This is the fixed foot of a robot arm; the first joint turns on top of it. Heights are from the underside, angles from the cable's side.

- Below: four M8 on a 132 mm circle at 45°, 135° and so on; two Ø6 dowels on that circle at 90° and 270°, standing up 6 mm.
- Above: the joint's Ø98 spigot reaches from 39 down to 27 mm and rests on its tip. Below 30 mm it is Ø97 and carries an O-ring. It has 18 radial M4 threads at 33.1 mm, the first at 10°, and a Ø3 key at 0°, 36.8 mm up and 1.2 mm proud.
- An 8 mm rubber band, seat Ø106, covers the screws from 28.5 mm up.
- The turning housing starts at 37 mm, Ø106.8 inside.
- Cable gland M16 × 1.5, axis 14 mm up, sealing 55 mm out; two M3 earth lugs inside.
- 204 Nm in twist or tilt; IP54.

Nearly everything here is round, so it is turned from 6061-T6 bar, then milled, drilled and anodised.

The foot is Ø150 with an 11 mm rim for the bolts, and flares up into the collar. Ø15 spotfaces cut into the flare make room for the M8 heads. With bolt pairs 93 mm apart, 204 Nm of tilt puts about 1.1 kN on each; over a diagonal, with 132 mm between two bolts, it puts about 1.5 kN on one, and the arm can tilt the foot either way.

One dowel enters a Ø6.02 hole and the other a radial slot 8 mm long, so a small error in their spacing does no harm.

An 8.5 mm floor closes the underside and takes the earth screws in blind holes. The arm's earth passes from lug to lug through the foot, and anodising insulates, so a Ø8 seat round each earth screw is masked and stays bare. A flat notch 32 mm wide gives the gland its sealing face and spanner room. The gland's thread would run into the floor, so a Ø18 well is sunk there, 3.5 mm deep.

The model, in FreeCAD:

```python
"""Base."""

import math
import FreeCAD as App
import Part
from FreeCAD import Vector

SHOULDER_HEIGHT = 96
CLEAR = {2: 2.4, 2.5: 2.9, 3: 3.4, 4: 4.5, 5: 5.5, 6: 6.6, 8: 9}
HEAD, SUNK = {2.5: 5.6, 3: 6.72, 4: 7.5}, 0.2  # countersunk heads, ISO 10642 and at M4 DIN 965; how far they lie under a round face
LEAD_IN = 0.5
SLIP = 0.01
COLLAR = 10.5
COLLAR_WALL = 4
BAND_WALL = 1
SCREW_IN, STEP_IN = {3: 5.5, 4: 5.9}, {3: 7.5, 4: 8.5}  # by thread: from the collar's end to the screws, and to the step in its bore
KEY = 3
KEYWAY_LENGTH = 4.2
KEYWAY_DEPTH = 1.8
KEYWAY_ROUND = 0.8
LAP = 2
NOSE = 3.5
NOSE_STEP = 0.5

SEAM_R = 54  # outside
SEAM_SCREWS = 18  # their friction alone bears the peak moment: 460 to 490 N on the worst M4, 280 N on the worst M3
SEAM_THREAD = 4
SEAM_GROOVE = SEAM_R - BAND_WALL
SEAM_BORE = SEAM_GROOVE - COLLAR_WALL
SEAM_STEP = STEP_IN[SEAM_THREAD]
SEAM_DEPTH = SEAM_STEP + NOSE
SEAM_ANGLES = [(k + 0.5) * 360 / SEAM_SCREWS for k in range(SEAM_SCREWS)]

BRANCH_Z = 59
BASE_R, BASE_RIM, BASE_FLARE, BASE_FLOOR, BASE_ROOM = 75, 11, 24, 8.5, 46
BASE_TOP = SHOULDER_HEIGHT - BRANCH_Z + LAP
BASE_CIRCLE, BASE_BOLT, BASE_SPOT, BASE_DOWEL, DOWEL_ANGLES = 66, 8, 15, 6, (90, 270)
DOWEL_HOLE, DOWEL_SLOT, DOWEL_SLOT_DEPTH = BASE_DOWEL + 2 * SLIP, 8, 7  # under the base one dowel slides into a hole, the other into a radial slot
GLAND_AT = 55
GLAND_Z = 14
GLAND_NOTCH = 32
GLAND_ROUND = 5
GLAND_THREAD = 16
GLAND_WELL_AT, GLAND_WELL = (36, 0, 5), 18  # in the floor, where the gland's thread runs out
EARTH_AT = ((-25, -22), (-5, -34))
EARTH_SCREW = 3
EARTH_THREAD = 5.7
ORIGIN, X, Y, Z = Vector(0, 0, 0), Vector(1, 0, 0), Vector(0, 1, 0), Vector(0, 0, 1)


def circle_of(r, angles, z=0):
    return [Vector(r * math.cos(math.radians(a)), r * math.sin(math.radians(a)), z) for a in angles]


def evenly(count, first=0):
    return [first + 360 * k / count for k in range(count)]


def rounded_box(length, width, height, corner, r):
    """A box with its upright edges rounded."""
    box = Part.makeBox(length, width, height, corner)
    return box.makeFillet(r, [e for e in box.Edges if e.BoundBox.ZLength > height / 2])


def tapped(places, d, depth, out=Z):
    """Plain holes that go down from each place."""
    return [Part.makeCylinder(d / 2, depth + 0.5, place - out * depth, out) for place in places]


def seam_holes(z=0):
    """The countersunk screw holes of the seam, from the collar's end face; the collar lies below it."""
    r, top = CLEAR[SEAM_THREAD] / 2, HEAD[SEAM_THREAD] / 2 + SUNK
    depth, sink = COLLAR_WALL + 1, top - r
    at = z - SCREW_IN[SEAM_THREAD]
    shank = Part.makeCylinder(r, depth - sink, Vector(SEAM_GROOVE - depth, 0, at), X)
    head = Part.makeCone(r, top + 0.1, sink + 0.1, Vector(SEAM_GROOVE - sink, 0, at), X)
    hole = shank.fuse(head)
    return [hole.rotated(ORIGIN, Z, a) for a in SEAM_ANGLES]


def socket_outline(z=0):
    """The stepped bore of a collar that ends at z, from its mouth to its floor."""
    nose = SEAM_BORE - NOSE_STEP
    return [(SEAM_BORE + LEAD_IN, z), (SEAM_BORE, z - LEAD_IN), (SEAM_BORE, z - SEAM_STEP),
            (nose, z - SEAM_STEP - NOSE_STEP), (nose, z - SEAM_DEPTH)]


def keyway(z=0):
    width = KEY + 2 * SLIP
    return rounded_box(2 * KEYWAY_DEPTH, width, KEYWAY_LENGTH + 1,
                       Vector(SEAM_BORE - KEYWAY_DEPTH, -width / 2, z - KEYWAY_LENGTH), KEYWAY_ROUND)


def base_outline():
    """From the top of the flare, over the collar and through the inside, round to the flare's foot."""
    points = [(SEAM_R, BASE_TOP - COLLAR), (SEAM_GROOVE, BASE_TOP - COLLAR), (SEAM_GROOVE, BASE_TOP), *socket_outline(BASE_TOP),
              (BASE_ROOM, BASE_TOP - SEAM_DEPTH), (BASE_ROOM, BASE_FLOOR), (0, BASE_FLOOR), (0, 0),
              (BASE_R - 1, 0), (BASE_R, 1), (BASE_R, BASE_RIM - 1), (BASE_R - 1, BASE_RIM)]
    return [Vector(r, 0, z) for r, z in points]


def flare(start, end):
    """The hollow arc from the flare's foot to its top."""
    chord = end - start
    sagitta = BASE_FLARE - math.sqrt(BASE_FLARE**2 - (chord.Length / 2)**2)
    inward = chord.cross(Y).normalize()
    return Part.Arc(start, (start + end) * 0.5 + inward * sagitta, end).toShape()


def dowel_slot():
    r, half = DOWEL_HOLE / 2, (DOWEL_SLOT - DOWEL_HOLE) / 2
    inner, outer = BASE_CIRCLE - half, BASE_CIRCLE + half
    a, b = Vector(inner, -r, 0), Vector(outer, -r, 0)
    c, d = Vector(outer, r, 0), Vector(inner, r, 0)
    wire = Part.Wire([
        Part.makeLine(a, b),
        Part.Arc(b, Vector(outer + r, 0, 0), c).toShape(),
        Part.makeLine(c, d),
        Part.Arc(d, Vector(inner - r, 0, 0), a).toShape(),
    ])
    slot = Part.Face(wire).extrude(Vector(0, 0, DOWEL_SLOT_DEPTH))
    return slot.rotated(ORIGIN, Z, DOWEL_ANGLES[1])


outline = base_outline()
profile = Part.Wire(Part.makePolygon(outline).Edges + [flare(outline[-1], outline[0])])
base = Part.Face(profile).revolve(ORIGIN, Z, 360)

for place in circle_of(BASE_CIRCLE, evenly(4, 45)):
    base = base.cut(Part.makeCylinder(BASE_SPOT / 2, BASE_TOP, place + Vector(0, 0, BASE_RIM)))
    base = base.cut(Part.makeCylinder(CLEAR[BASE_BOLT] / 2, BASE_TOP + 2, place - Z))
for place in circle_of(BASE_CIRCLE, DOWEL_ANGLES):
    base = base.cut(Part.makeCylinder(DOWEL_HOLE / 2, BASE_TOP + 2, place - Z))
base = base.cut(dowel_slot())

base = base.cut(rounded_box(GLAND_NOTCH, GLAND_NOTCH, BASE_TOP, Vector(GLAND_AT, -GLAND_NOTCH / 2, 0), GLAND_ROUND))
base = base.cut(tapped([Vector(GLAND_AT, 0, GLAND_Z)], GLAND_THREAD, GLAND_AT - BASE_ROOM + 4, X)[0])
base = base.cut(Part.makeCylinder(GLAND_WELL / 2, BASE_FLOOR, Vector(*GLAND_WELL_AT)))

for hole in seam_holes(BASE_TOP):
    base = base.cut(hole)
base = base.cut(keyway(BASE_TOP))
for hole in tapped([Vector(x, y, BASE_FLOOR) for x, y in EARTH_AT], EARTH_SCREW, EARTH_THREAD):
    base = base.cut(hole)

result = base.removeSplitter()
Part.show(result)
```
